- Upright vacuum pipe between a diffusion pump's outlet and the valve above it.
- Datum: lower joint face. The upper joint face is at 704.
- At each end sits a slip-on flange, 20 thick, bore 114.4.
- At 415 a side branch joins square to it, pipe 60.3 × 4.
- At 490, a quarter turn clockwise from the branch as seen from above, a gauge boss of 28 diameter enters the wall.
- Full vacuum inside; it also carries the valve above. Warm oil vapour passes.
- 12 a year; leak-tight welds throughout.

The flanges call for 114.3 pipe. I take the common 6 mm wall in mild steel. Vacuum alone stresses it by only 0.1 × 57/6 = 1 MPa, so the wall is there for sound welds and for the valve's weight.

It is sawn 694 long and set from 5 to 699. Each end stops 5 mm short of its joint face, so the seal weld sits inside the flange's bore and can't spoil the face.

The boss gets a hole of 28.1 beforehand, since it passes into the wall. The branch only sits on the outside. Its opening, 52.3 like the branch's own bore, is cut through the branch after welding, so the two bores line up without a step.

The part in OpenSCAD (millimetres):

```openscad
// Foreline riser.

$fn = 96;

FIT = 0.05;  // fit-up gap of a welded seam
ASA_2 = [60.3, 4];   // pipe diameter, wall
ASA_4 = [114.3, 6];
STUB_D = 28;
FORE_JOINT_Z = 965;
FORE_VALVE_Z = 1692;
HOLD_Z = 1380;
WAFER_T = 46;
FORE_GAUGE_Z = 490;
eps = 0.1;

function clear_bore(pipe) = pipe[0] - 2 * pipe[1];

module rod(d, z0, z1) {
    translate([0, 0, z0]) cylinder(d = d, h = z1 - z0);
}

module tube(pipe, z0, z1) {
    difference() {
        rod(pipe[0], z0, z1);
        rod(clear_bore(pipe), z0 - eps, z1 + eps);
    }
}

difference() {
    tube(ASA_4, 5, FORE_VALVE_Z - FORE_JOINT_Z - WAFER_T / 2 - 5);
    translate([0, 0, HOLD_Z - FORE_JOINT_Z]) rotate([90, 0, 0])
        rod(clear_bore(ASA_2), 0, 80);
    translate([0, 0, FORE_GAUGE_Z]) rotate([0, -90, 0])
        rod(STUB_D + 2 * FIT, 0, 80);
}
```
